The roller arm of a van's sliding door swivels between two ears of a steel bracket. This part is the axis.

- Ears 4 mm thick, inner faces 37 mm apart. Holes: 10 mm in the lower, 7 mm in the upper.
- The arm turns on two 10 mm bushes, centred 13.4 mm above and below mid-height. Its end play is 0.15 mm a side and must survive assembly.
- The door's weight presses the bushes sideways with 1.07 kN each, in opposite directions, and pushes 400 N along the axis toward the lower ear.
- The part must not turn in the ears. Radial play at most 0.2 mm.
- Up to 5 mm may stand beyond each ear.
- 50,000 swings of up to 75°, ungreased, in road salt.
- 50,000 a year, fitted on a bench press.

Riveting a plain pin would draw the ears together and jam the arm. I step it from 10 mm to 7 mm, with the shoulder under the upper ear. The tail is riveted over that ear to 8.7 mm, and the 37 mm gap stays as it is.

At the other end, a head 14 mm across and 2.5 mm high bears on the lower ear. A knurl 0.08 mm larger than the hole stops the pin turning. Head and rivet tie the ears together, so both share the 400 N.

The journal is 9.97 mm, for 0.03 mm of play. Each ear reacts with 0.70 kN, about 7 mm from the bush's centre: 4.9 N m, or 50 MPa.

I cold-head it from 23MnB4, which leaves the tail soft enough to rivet. The journal is ground to 9.954 mm, then the whole pin is plated with 8 µm of zinc-nickel, which brings the journal to 9.97 mm. Left bare, it would rust in the road salt and wear out the bushes.

The part in FreeCAD (millimetres):

```python
"""Hinge pin."""

import FreeCAD as App
import Part
from FreeCAD import Vector

SHEET = 4
HALF_H = 22.5
INNER_H = HALF_H - SHEET
KNURL = 0.08  # by which knurls exceed their holes
PIN_D, PIN_PLAY, PIN_TAIL_D = 10, 0.03, 7  # the pin is shouldered under the upper ear
PIN_HEAD_D, PIN_HEAD_H = 14, 2.5
PIN_END_D, PIN_END_H = 8.7, 3.5


def hinge_pin_profile():
    """From the head, past the knurl in the lower ear, to the shoulder under the upper ear."""
    r, crest, end = (PIN_D - PIN_PLAY) / 2, (PIN_D + KNURL) / 2, -HALF_H - PIN_HEAD_H
    return [(0, end), (PIN_HEAD_D / 2, end), (PIN_HEAD_D / 2, -HALF_H), (crest, -HALF_H), (crest, -INNER_H - 0.5),
            (r, -INNER_H), (r, INNER_H - 0.4), (r - 0.3, INNER_H)]


def edges_at(shape, z):
    return [e for e in shape.Edges if abs(e.CenterOfMass.z - z) < 0.001]


r, top = PIN_TAIL_D / 2, HALF_H + PIN_END_H

profile = [*hinge_pin_profile(), (r, INNER_H), (r, HALF_H), (PIN_END_D / 2, HALF_H), (PIN_END_D / 2, top), (0, top)]
points = [Vector(x, 0, z) for x, z in profile]
face = Part.Face(Part.makePolygon(points + points[:1]))
pin = face.revolve(Vector(0, 0, 0), Vector(0, 0, 1), 360)
pin = pin.makeFillet(0.8, edges_at(pin, -HALF_H - PIN_HEAD_H))
result = pin.makeFillet(0.4, edges_at(pin, top))
Part.show(result)
```
